Two M3 button-head screws hold each propeller down on its motor. The heads are 5.7 mm across and would bite into the carbon hub, so something has to lie between and spread their pressure.

The propeller's hub is flat on top, 26 x 17 mm with round ends. The screws stand 12 mm apart on its long axis. Between them the 4 mm motor shaft rises 1.5 mm above the hub. The propeller lifts with up to 24 N and takes 0.42 N m, at up to 7,000 rpm, so the part must be symmetrical about the shaft. It comes off at every propeller change and lives outdoors. We need 720 a year.

A flat plate does this job. It is laser-cut from 2 mm 5052 sheet, which needs no tooling and resists weather well.

The outline is a slot shape, 22 x 14 mm. It follows the hub's round ends and stays 2 mm inside them at each end and 1.5 mm at each side, so no edge overhangs the carbon. Each screw head lies wholly on the plate.

The screw holes are 3.4 mm. A 4.3 mm hole in the middle clears the shaft, and 2.15 mm of metal remains between it and each screw hole. At 2 mm thick the plate also stands 0.5 mm above the shaft's end. Lift puts only 12 N on each screw, so the thickness is there to spread clamping pressure, not to carry thrust. The plate is the same both ways round and either way up, so it cannot be fitted wrongly or upset the balance.

The part in CadQuery (millimetres):

```python
"""Propeller plate."""

import cadquery as cq

M3_CLEAR = 3.4
PROP_SCREW_PITCH = 12
PROP_PLATE_L, PROP_PLATE_W, PROP_PLATE_T, PROP_PLATE_BORE = 22, 14, 2, 4.3

result = (
    cq.Workplane("XY")
    .slot2D(PROP_PLATE_L, PROP_PLATE_W)
    .circle(PROP_PLATE_BORE / 2)
    .pushPoints([(-PROP_SCREW_PITCH / 2, 0), (PROP_SCREW_PITCH / 2, 0)])
    .circle(M3_CLEAR / 2)
    .extrude(PROP_PLATE_T)
)
```
